The swing arm of a small transport wheel turns on this pin, which stands out from one side of a steel bracket.

- Bracket: 24 mm thick, with a reamed 10 mm hole. There are 18 mm free behind it.
- Arm: 10 mm thick, with a flanged bush of 12 mm bore whose 1 mm flange faces the bracket. The arm must turn freely with little end play and must not come off.
- A ceiling lies 12 mm above the axis.
- The wheel stands to one side of the arm, so it twists the joint with 29 N m; the pin also carries 0.8 kN across its axis.
- It must not work loose as the arm swings, and must come out for service with hand tools.
- Wet, gritty floor.
- 120 a year.

Twist governs, not the radial force, so the pin needs a close seat in the bracket. Its shank is 9.98 mm across and 23 mm long. At 29 N m it bends to about 300 MPa, which calls for quenched and tempered 42CrMo4.

Outside the bracket the pin steps up to 11.96 mm for the bush. That journal is 11.4 mm long, 0.4 mm more than arm and flange, so the nut clamps the step against the bracket and never the arm. The seat is 1 mm shorter than the bracket for the same reason: the nut pulls on the bracket's back, not on the end of the seat.

The tail is M8, 14 mm long, enough for a washer and a self-locking nut. A 20 mm head keeps the arm on and clears the ceiling by 2 mm. Its 2 mm slot holds the pin while the nut is turned. All diameters are turned on one axis. Bare steel would rust fast in the bracket on a wet floor, so the pin is zinc-plated; its diameters hold after plating.

The model, in OpenSCAD:

```openscad
// Pivot pin.

$fn = 96;

PITCH = 1.25;  // ISO coarse thread, M8
LEAD_IN = 0.5;
RUNNING = 0.04;  // comes off the journal, so that the bush turns freely on it
END_PLAY = 0.2;
PIN_CENTRE_HOLE = 2.5;  // depth of 60 degree centre hole
ARM = 10;
BUSH_BORE = 12;
BUSH_WALL = 1;
BRACKET = 24;
PIN_HEAD_D = 20;
PIN_HEAD = 5;
PIN_SLOT = [2, 2];  // width, depth
PIN_SEAT_D = 10;
PIN_SLIP = 0.02;
PIN_SEAT = BRACKET - 1;  // the fitted shank takes the wheel's twist
PIN_EDGE = 0.15;
PIN_THREAD_D = 8;
PIN_THREAD = 14;
PIN_RELIEF = [6.2, 2.5];  // diameter, length
PIN_SHOULDER = ARM + BUSH_WALL + 2 * END_PLAY;
eps = 0.01;

r = (BUSH_BORE - RUNNING) / 2;
seat = (PIN_SEAT_D - PIN_SLIP) / 2;
head = PIN_HEAD_D / 2;
top = PIN_SHOULDER + PIN_HEAD;

// Cut upwards from z = 0.
module centre_hole(depth) {
    translate([0, 0, -eps])
        cylinder(h = depth + eps, r1 = (depth + eps) * tan(30), r2 = 0);
}

// Outline from the tip of a thread at z = -length to its undercut at z = 0.
function threaded_end(d, pitch, length, relief_d, relief) =
    let (tip = 0.75 * pitch)
    [
        [d / 2 - tip, -length],
        [d / 2, tip - length],
        [d / 2, -relief],
        [relief_d / 2, -relief],
        [relief_d / 2, 0]
    ];

thread = [
    for (p = threaded_end(PIN_THREAD_D, PITCH, PIN_THREAD, PIN_RELIEF[0], PIN_RELIEF[1]))
        [p[0], p[1] - PIN_SEAT]
];
shank = [
    [seat - LEAD_IN, -PIN_SEAT],
    [seat, LEAD_IN - PIN_SEAT],
    [seat, 0],
    [r - PIN_EDGE, 0],
    [r, PIN_EDGE],
    [r, PIN_SHOULDER]
];

module pin() {
    difference() {
        rotate_extrude()
            polygon(concat(
                [[0, -PIN_SEAT - PIN_THREAD]],
                thread,
                shank,
                [
                    [head, PIN_SHOULDER],
                    [head, top - LEAD_IN],
                    [head - LEAD_IN, top],
                    [0, top]
                ]
            ));
        translate([-head - eps, -PIN_SLOT[0] / 2, top - PIN_SLOT[1]])
            cube([PIN_HEAD_D + 2 * eps, PIN_SLOT[0], PIN_SLOT[1] + eps]);
        translate([0, 0, -PIN_SEAT - PIN_THREAD])
            centre_hole(PIN_CENTRE_HOLE);
    }
}

pin();
```
